This is the long side of the rim on which a transformer tank's bolted cover seals. Quantity: 400 a year.

Take the tank's centre as datum, with heights measured down from the sealing face.

- M10 cover bolts stand 292 from the long centreline, at 0, ±72 and so on to ±648. The last ones fall on the rim's corners.
- A rubber gasket lies from 274 to 305 from that centreline, and a steel stop bar from 307 to 312.
- The cover's skirt hangs at 321.65.
- The tank's finned wall, a thin sheet, stands at 260. Its upper edge is 52 down and the fins' tops 70 down; nuts go on from below, above the fins.
- Lengthwise that wall ends 575 from the tank's centre. From there to 615 a level plate, 6.35 thick with its underside 70 down, is welded to the rim instead.
- Ribs under the cover enter the mouth and reach 235 from the centreline.
- At both corners the rim continues along the tank's ends, flush and oil tight.

At 0.35 bar each bolt carries 460 N. The wall pulls outward with 17 N/mm, which the bolted cover takes across the tank. Outdoors, with hot oil inside.

The rim needs a flat seat for the gasket and an upright face for the wall. A steel angle gives both in one piece of stock. The nearest rolled size is 76.2 x 63.5 x 6.35, so I trim the longer leg of S235 angle to 69.85, saw the ends and drill it.

The flange is 63.5 wide. From a heel at 253.65 it carries gasket and stop bar, and ends 4.5 short of the skirt. The leg is 69.85 high and reaches down to the fins' tops. The wall laps it by 18, and 63.5 stays free under the flange for nuts and spanner, or 57 over the level plates near the ends.

At 6.35 thick, a bolt's pull bends the flange over 32, from the bolt to the leg: 460 x 32 / (72 x 6.35²/6) = 30 MPa. The wall's pull bends it far more. It comes in at the weld along the wall's upper edge, 49 below the flange's middle: 17 x 49 / (6.35²/6) = 124 MPa. At the bolts the two add up to 154 MPa, or 185 MPa with a 12 hole taken out of each 72, against a yield of 235 MPa. The flange props itself on the stop bar, 17.65 outside the bolts, and so raises each bolt's pull to 460 + 72 x (17 x 49 + 460 x 32 / 72) / 17.65 = 4700 N, which an M10 bolt bears easily.

Both ends are mitred at 45°, so the seat runs on flat round the corner. The angle measures 1217.3 along the heel and 1344.3 along the flange's outer edge. Holes are 12, which gives an M10 bolt 1 of play all round. There are 17 whole ones; each corner hole lies across the mitre and is shared with the neighbouring angle.

CAD program (OpenSCAD, mm):

```openscad
// Long frame angle. Origin on the heel at mid-length, level with the sealing face:
// y runs outward from 253.65 off the tank's long centreline, z runs up.

$fn = 96;
eps = 0.01;

TANK_L = 1230;
TANK_W = 520;
FRAME_W = 63.5;
FRAME_H = 69.85;
FRAME_T = 6.35;
MOUTH_L = TANK_L - 2 * FRAME_T;
MOUTH_W = TANK_W - 2 * FRAME_T;
BOLT_X = 648;
BOLT_Y = 292;
BOLT_HOLE = 12;
BOLT_XS = [for (i = [-9:9]) BOLT_X * i / 9];

inside = MOUTH_L;
holes = BOLT_XS;
gauge = BOLT_Y - MOUTH_W / 2;

module section() {
    polygon([
        [0, 0], [0, -FRAME_H], [FRAME_T, -FRAME_H],
        [FRAME_T, -FRAME_T], [FRAME_W, -FRAME_T], [FRAME_W, 0]
    ]);
}

// 45 degree ends, run past both edges of the section
module mitres() {
    near = inside / 2 - eps;
    far = inside / 2 + FRAME_W + eps;
    polygon([
        [-near, -eps], [near, -eps],
        [far, FRAME_W + eps], [-far, FRAME_W + eps]
    ]);
}

module angle() {
    difference() {
        intersection() {
            rotate([90, 0, 90])
                linear_extrude(height = inside + 2 * FRAME_W + 4 * eps, center = true)
                    section();
            linear_extrude(height = 2 * (FRAME_H + eps), center = true)
                mitres();
        }
        for (x = holes)
            translate([x, gauge, -FRAME_T - 1])
                cylinder(h = FRAME_T + 2, d = BOLT_HOLE);
    }
}

angle();
```
